The drone's 15 kg battery is lowered by hand between two side beams. One of your parts on each beam guides it, carries it and lets the user feel that it is home. A separate 8 mm pin does the locking.

Datum is the pin's axis on the beam's inner face: x along the beam, y up, z toward the battery. The beam reaches from y = -40 to 40 and has M5 threads at x = ±26, y = 0. The battery's side is at z = 15 at its rim, y = 92, and leans away to z = 17.7 at its bottom, y = -170. A ledge on it, 1.8 mm proud, has its top at y = 92. Two ribs on the battery stand 85 mm apart and straddle your part.

Leads up to 8 mm thick must pass along the beam between y = -30 and -9. At full thrust the pair carries 273 N. Wet, dusty, several changes an hour. 20,000 a year.

One moulding in PA6-GF30 does all three jobs: it slides, is stiff enough for a shelf and springy enough for a catch.

The body is 84 mm wide, half a millimetre clear of each battery rib, and its face stands at z = 13, 2.5 mm off the battery at the top and 4.7 mm at the foot. Behind a 2.6 mm face it is ribbed and open toward the beam. The leads lie in that hollow and pass through notches in both edges.

At the foot a 4 mm shelf stands out 34 mm, some 29 of them under the battery, with four ribs beneath, for 273 / 2 = 137 N.

Above the beam the face runs on as a leaf, 30 wide and 2.6 thick. Its barb overlaps the battery's ledge by 1.6 mm. Over 52 mm of free length that bends the leaf by a strain of 3 x 2.6 x 1.6 / (2 x 52²) = 0.23%, and takes roughly 9 N: a clear click, not a lock.

Two bosses take the M5 screws, with their heads sunk below the sliding face. A 9 mm hole passes the locking pin.

CAD program (CadQuery, mm):

```python
"""Battery guide. On the side beam's inner face, with z toward the battery: a shelf below, and above a springy catch that tells that the battery is home; the lock's pin passes through its middle."""

import math
import cadquery as cq

ARM_Z = 704
BEAM_W = 25
BEAM_H = 80
SIDE_BEAM_X = 192.5
BATTERY_Z = 534
BATTERY_H = 262
GUIDE_X, GUIDE_W, GUIDE_SCREWS = 167, 84, [(-26, 0), (26, 0)]
GUIDE_WAY = (-30, -9)  # between these heights the leads pass behind the guide
PLUNGER_PIN = 8
INSIDE_R = 1.3
DRAFT = 1.0


def rectangle(w, h, r):
    return cq.Sketch().rect(w, h).vertices().fillet(r)


def peg(d, z0, z1, at):
    """A round peg of diameter d at z0 that narrows toward z1 by the draft."""
    high = abs(z1 - z0)
    return cq.Solid.makeCone(
        d / 2,
        d / 2 - high * math.tan(math.radians(DRAFT)),
        high,
        cq.Vector(at[0], at[1], z0),
        cq.Vector(0, 0, 1 if z1 > z0 else -1),
    )


GUIDE_T, CATCH_BARB = SIDE_BEAM_X - BEAM_W / 2 - GUIDE_X, 1.8

shelf, ledge = BATTERY_Z - ARM_Z, BATTERY_Z + BATTERY_H - ARM_Z + 0.1
bottom, top = shelf - 9, BEAM_H / 2
guide = (
    cq.Workplane("XY", origin=(0, (bottom + top) / 2, GUIDE_T))
    .placeSketch(rectangle(GUIDE_W, top - bottom, 4))
    .extrude(3.6 - GUIDE_T, taper=DRAFT)
)

ribs = [(shelf - 7.2, 2), (-140, 2), (-95, 2), (-50, 2), (-32, 2.4), (32, 2.4), (BEAM_H / 2 - 1.8, 2)]  # height and thickness; a pocket lies between each two
for (low, below), (high, above) in zip(ribs, ribs[1:]):
    y0, y1 = low + below / 2, high - above / 2
    pocket = (
        cq.Workplane("XY", origin=(0, (y0 + y1) / 2, 3.6))
        .placeSketch(rectangle(GUIDE_W - 5.6, y1 - y0, 1.7))
        .extrude(GUIDE_T - 2.6 - 3.6, taper=DRAFT)
        .faces(">Z")
        .edges()
        .fillet(INSIDE_R)
    )
    guide = guide.cut(pocket)

guide = guide.union(
    cq.Workplane("XY", origin=(0, 0, 3.6))
    .rarray(1, 64, 1, 2)
    .rect(GUIDE_W - 3, 2.4)
    .extrude(-3.6, taper=DRAFT)
)
guide = guide.cut(
    cq.Workplane("XY", origin=(0, sum(GUIDE_WAY) / 2, 3))
    .pushPoints([(-GUIDE_W / 2, 0), (GUIDE_W / 2, 0)])
    .rect(8, GUIDE_WAY[1] - GUIDE_WAY[0])
    .extrude(GUIDE_T - 2.6 - 3, taper=DRAFT)
)

for at in GUIDE_SCREWS:
    guide = guide.union(peg(16, GUIDE_T - 1, 0, at))
floor = GUIDE_T - 2.6
guide = (
    guide.edges(cq.selectors.BoxSelector((-35, -8, floor - 0.1), (35, 8, floor + 0.1)))
    .fillet(INSIDE_R)
)
for at in GUIDE_SCREWS:
    guide = guide.cut(peg(10.6, GUIDE_T, 4, at))
guide = guide.cut(cq.Workplane("XY").pushPoints(GUIDE_SCREWS).circle(5.5 / 2).extrude(5))
guide = guide.cut(cq.Workplane("XY").circle((PLUNGER_PIN + 1) / 2).extrude(GUIDE_T))

guide = guide.union(
    cq.Workplane("XY", origin=(0, shelf - 2, GUIDE_T - 1))
    .rect(GUIDE_W, 4)
    .extrude(35, taper=0.6)
)
guide = (
    guide.edges(cq.selectors.BoxSelector((-1, shelf - 0.1, GUIDE_T - 0.1), (1, shelf + 0.1, GUIDE_T + 0.1)))
    .fillet(INSIDE_R)
)
guide = guide.union(
    cq.Workplane("XY", origin=(0, shelf - 5.5, GUIDE_T - 1))
    .rarray(26, 1, 4, 1)
    .rect(3, 7)
    .extrude(29, taper=DRAFT)
)
guide = (
    guide.edges(cq.selectors.BoxSelector((-42, shelf - 4, GUIDE_T + 13), (42, shelf - 3.6, GUIDE_T + 15)))
    .fillet(INSIDE_R)
)

# ribs that centre the battery
guide = guide.union(
    cq.Workplane("XY", origin=(0, BEAM_H / 2 - 4.2, GUIDE_T - 1))
    .rarray(GUIDE_W - 14, 1, 2, 1)
    .rect(2.4, 8)
    .extrude(3.1, taper=DRAFT)
)

guide = guide.union(
    cq.Workplane("XY", origin=(0, BEAM_H / 2 + 33, GUIDE_T))
    .rect(30, 70)
    .extrude(-2.6)
)
guide = guide.union(
    cq.Workplane("YZ")
    .polyline([
        (ledge, GUIDE_T - 1),
        (ledge + 9, GUIDE_T - 1),
        (ledge + 9, GUIDE_T),
        (ledge + 2.2, GUIDE_T + CATCH_BARB),
        (ledge + 1.4, GUIDE_T + CATCH_BARB),
        (ledge, GUIDE_T),
    ])
    .close()
    .extrude(12, both=True)
)

result = guide
```
